This is the link between shoulder and elbow of a robot arm that serves coffee. Datum: the centre of its flat upper face, which bolts under an offset plate. The plate brings six M4 screws on a 75 mm circle, the first 30° from the lengthwise direction, and two 3 mm dowels on the same circle at 60° and 240°, turned toward the elbow's side.

The elbow's drive has a parallel axis, 171.5 mm along and 53.5 mm to the side, and drops in from above. Its flange seats 38 mm below the datum face. It has a 68 mm pilot, 10 mm long, and twelve M3 screws on a 74 mm circle, 15° off the lengthwise direction. It needs 75 mm of depth. A 5 mm cable runs from the plate to the back of the drive.

Peak bending is 100 N m. The arm is seen from all sides and wiped daily. 200 a year.

Two upright barrels have to flow into one smooth hollow body, with machined seats at both mouths. Sand casting in A356 gives that in one piece, and at 200 a year a pattern and core box pay where a die wouldn't. Both barrels stand upright in the mould with at least a degree of draft.

The wall is 3.6 mm. The neck is about 74 mm across at its narrowest; as a round tube it has a section modulus of π x 35.2² x 3.6 = 14,000 mm³, so 100 N m gives only 7 MPa. The wall is there to fill well and feel stiff, not for strength.

Inside each mouth a thick rim, 12 mm deep, takes the threads and runs out into the wall at 45°. The plate's end is 92 mm across with a 65 mm throat for the cable. The elbow's end is 84 mm across, with the 68 mm pilot bore and a lead-in. Mouths and holes are milled, and the rest is painted.

The model, in CadQuery:

```python
"""Upper arm. The origin lies on the axis of the shoulder joint J2; the brief's datum is at (0, -113, 74). z points up, and the elbow lies toward -y and +x."""

import math
import cadquery as cq

UPPER_ALONG, UPPER_ACROSS = 284.5, 53.5
SHOULDER_CRANK = 113  # where the barrel behind the crank plate stands
MOUTH, PLATE_Z = 36, 74  # along J2 and J3: the barrel's mouth, the crank plate's underside
LINK_WALL = 3.6
UPPER_ROWS = (  # both barrels have at least a degree of draft
    ((0, -159, PLATE_Z), (0, -67, PLATE_Z), (46, 0, 0)),
    ((0, -159.3, 62), (0, -66, 42), (46.6, 0, 0)),
    ((0, -159.6, 51), (0, -63.5, -8), (47.3, 0, 0)),
    ((0, -160, 39), (0, -66.5, -47), (47.9, 0, 0), (0, 0, -4)),
    ((0, -172, 38), (0, -113, -46), (45, 0, 0)),
    ((3, -192, 36), (2, -160, -44), (39, 0, 0)),
    ((9, -215, 36), (7, -205, -46), (37, 3, 0)),
    ((20, -240, 26), (22, -247, -56), (34, 16, 0), (0, 0, 9)),
    ((22, -251, 20), (53, -285, -68), (32, 29, 0), (0, 0, 16)),
    ((23.6, -254.6, 20), (82, -313, -68), (30.9, 30.9, 0), (0, 0, 16)),
    ((23.6, -254.6, 26), (84.6, -315.6, -16), (30.5, 30.5, 0)),
    ((23.7, -254.7, 31), (83.9, -314.9, 12), (30.1, 30.1, 0)),
    ((23.8, -254.8, MOUTH), (83.2, -314.2, MOUTH), (29.7, 29.7, 0)))
STEPS = 8  # lofted hoops from each row to the next


def blend(items, shares):
    return sum((item * share for item, share in zip(items[1:], shares[1:])), items[0] * shares[0]) * (1 / sum(shares))


def padded(line):
    return [line[0] * 2 - line[1], *line, line[-1] * 2 - line[-2]]


def along(line, k, t):
    """A point in span k of the cubic B-spline that a line of points guides."""
    return blend(padded(line)[k:k + 4], ((1 - t) ** 3, 3 * t ** 3 - 6 * t ** 2 + 4, -3 * t ** 3 + 3 * t ** 2 + 3 * t + 1, t ** 3))


def guides(rows, wall):
    """The four guide lines of a skin (crook, flank, back, flank), moved in by its wall."""
    hoops = []
    for crook, back, half, *sag in rows:
        crook, back, half = cq.Vector(crook), cq.Vector(back), cq.Vector(half)
        middle = (crook + back) * 0.5 + cq.Vector(*sag)
        hoops.append((crook, middle + half, back, middle - half))
    lines, out = [padded(line) for line in zip(*hoops)], []
    for i, line in enumerate(lines):
        normals = [((line[k + 1] - line[k]).normalized() + (line[k] - line[k - 1]).normalized()).cross(lines[i - 3][k] - lines[i - 1][k]).normalized() for k in range(1, len(rows) + 1)]
        inward = wall * math.copysign(1, normals[0].dot(lines[i - 2][1] - line[1]))
        near = [normals[0], *normals, normals[-1]]
        out.append([line[k + 1] + n * (inward / blend(near[k:k + 3], (1, 4, 1)).dot(n)) for k, n in enumerate(normals)])
        for k in (0, -1):
            out[i][k] = hoops[k][i] + (hoops[k][i - 2] - hoops[k][i]).normalized() * wall
    return out


def quarter(middle, start, end):
    """A quarter of an ellipse about its middle, from one half-axis to the other."""
    x, y = start - middle, end - middle
    z = x.cross(y).normalized()
    rows = zip(x.toTuple(), y.toTuple(), z.toTuple(), middle.toTuple())
    return cq.Edge.makeCircle(1, angle1=0, angle2=90).transformGeometry(cq.Matrix([list(row) for row in rows]))


def hoop(points):
    """A closed hoop of four quarters through the points on the guide lines."""
    middle = (points[0] + points[2]) * 0.5
    return cq.Wire.assembleEdges([quarter(middle, points[i], points[(i + 1) % 4]) for i in range(4)])


def skin(rows, wall=0):
    """A link's body (with wall: the room in it): elliptic hoops that flow along the guide lines as a cubic B-spline does."""
    lines = guides(rows, wall)
    places = [(k, step / STEPS) for k in range(len(rows) - 1) for step in range(STEPS)] + [(len(rows) - 2, 1)]
    return cq.Solid.makeLoft([hoop([along(line, k, t) for line in lines]) for k, t in places])


PITCH = {3: 0.5, 4: 0.7}
PILOT_PAST = 3  # pitches that a blind hole is drilled past its thread
LEAD_IN = 0.5
TIGHT = 0.01  # a hole for a pressed m6 pin is reamed so much under size

# the J3 cartridge
BARREL, REDUCER, PILOT, OUTER_BOLTS = 84, 80, 68, 12
OUTER_CIRCLE = REDUCER - 6

# the crank plate at the shoulder
CRANK_RADIUS = 46
CRANK_CIRCLE, THROAT = 2 * CRANK_RADIUS - 17, 2 * CRANK_RADIUS - 27

COLLAR = 12  # depth of the thick rim inside a mouth
SEAT = cq.Plane(origin=(UPPER_ACROSS, -UPPER_ALONG, MOUTH), xDir=(1, -1, 0), normal=(0, 0, 1))
ROOT = cq.Plane(origin=(0, -SHOULDER_CRANK, PLATE_Z), xDir=(0, -1, 0), normal=(0, 0, 1))


def collar(place, barrel, d):
    """The thick rim inside a casting's opening; it runs out into the wall at 45 degrees."""
    outer, inner = (barrel - 3) / 2, d / 2
    return (
        cq.Workplane("XZ", origin=place.origin.toTuple())
        .polyline([(outer, 1), (inner, 1), (inner, -COLLAR), (outer, -COLLAR - (outer - inner))])
        .close()
        .revolve(360, (0, 0, 0), (0, 1, 0))
    )


def tap(body, place, circle, count, start, m, depth):
    """Blind tapped holes on a circle."""
    return (
        body.copyWorkplane(cq.Workplane(place))
        .polarArray(circle / 2, start, 360, count)
        .cboreHole(m - PITCH[m], m, depth, depth + PILOT_PAST * PITCH[m])
    )


# The hollow of the casting
hollow = (
    cq.Workplane(obj=skin(UPPER_ROWS, LINK_WALL))
    .cut(collar(SEAT, BARREL, PILOT))
    .cut(collar(ROOT, 2 * CRANK_RADIUS, THROAT))
)
room = max(hollow.solids().vals(), key=lambda solid: solid.Volume())

# The link's hollow body, with the seat for the next joint's cartridge
part = (
    cq.Workplane(obj=skin(UPPER_ROWS))
    .cut(room)
    .cut(cq.Workplane(obj=cq.Solid.makeCone(PILOT / 2 + LEAD_IN, PILOT / 2 - 1, LEAD_IN + 1, SEAT.origin, cq.Vector(0, 0, -1))))
)
part = tap(part, SEAT, OUTER_CIRCLE, OUTER_BOLTS, 0, 3, 7.5)
part = tap(part, ROOT, CRANK_CIRCLE, 6, 30, 4, 10.5)

# Crank dowels
part = (
    part.copyWorkplane(cq.Workplane(ROOT))
    .polarArray(CRANK_CIRCLE / 2, 60, 360, 2)
    .hole(3 - TIGHT, 7)
)

result = part
```
